A wearable wooden claw has a tool body that drops into an arm frame. This part locks the tool's tail on one side, and a pupil must be able to release it with a fingertip.

- Frame side: 2.5 mm board, 10.75 to 13.25 mm from the kit's centreline.
- Tool side: 2.5 mm board lying against it, 8.25 to 10.75 mm from the centreline.
- Both can take matching holes centred 14.5 mm below the roll axis. The frame side's lower edge is 25.5 mm below that axis.
- Inside the tool side, moving parts run; nothing may stick out there.
- The tail tries to lift with up to 5 N.
- When released, the part should stay in the frame so that it isn't lost.
- Dry classrooms; 6,000 a year.

The lock only has to cross two boards, so a flat piece of 2.5 mm MDF pushed in from outside will do, laser-cut like its neighbours.

Its tongue is 4 mm high and 5 mm long. It passes through both boards and ends flush with the tool side's inner face. Drawn back by 2.5 mm, it frees the tool but still sits in the frame. 5 N of lift on 4 × 2.5 mm is 0.5 MPa of shear. Holes cut 0.08 mm under size grip it, and its corners have 0.4 mm lead-ins.

A shoulder 7.5 mm tall stops on the frame's outer face. From it a grip hangs down to 27 mm below the roll axis, just past the frame's lower edge. It stands 12 to 12.5 mm off the face, because a pupil's fingertip is about 8 to 12 mm thick. A gap of 4.5 to 5 mm would let in a nail, but miss the fingertip release by 3 to 7.5 mm.

The part in CadQuery (millimetres):

```python
"""Tool bolt. Goes through a frame side into the lug of the tool; drawn back by one board, it frees the tool."""

import cadquery as cq

T = 2.5
LEAD = 0.4  # lead-in on tenons and laps
TOOL_Y = 8.25
FRAME_Y = TOOL_Y + T
BOLT_Z = (-16.5, -12.5)
BOLT_GRIP = [(0, -18.5), (0, -11), (10, -11), (16.5, -19), (16.5, -27), (12.5, -27), (12, -18.5)]  # out from the frame side, with room for a fingertip behind the grip

# A rectangle with a lead-in at each corner.
tenon = (
    cq.Workplane("XY", origin=(TOOL_Y, BOLT_Z[0], 0))
    .box(FRAME_Y + T + 1 - TOOL_Y, BOLT_Z[1] - BOLT_Z[0], T, centered=False)
    .edges("|Z")
    .chamfer(LEAD)
)

grip = (
    cq.Workplane("XY", origin=(FRAME_Y + T, 0, 0))
    .polyline(BOLT_GRIP)
    .close()
    .extrude(T)
    .edges("|Z and (not <X)")
    .fillet(1.5)
    .edges("|Z and <X")
    .fillet(0.3)
)

result = tenon.union(grip)
```
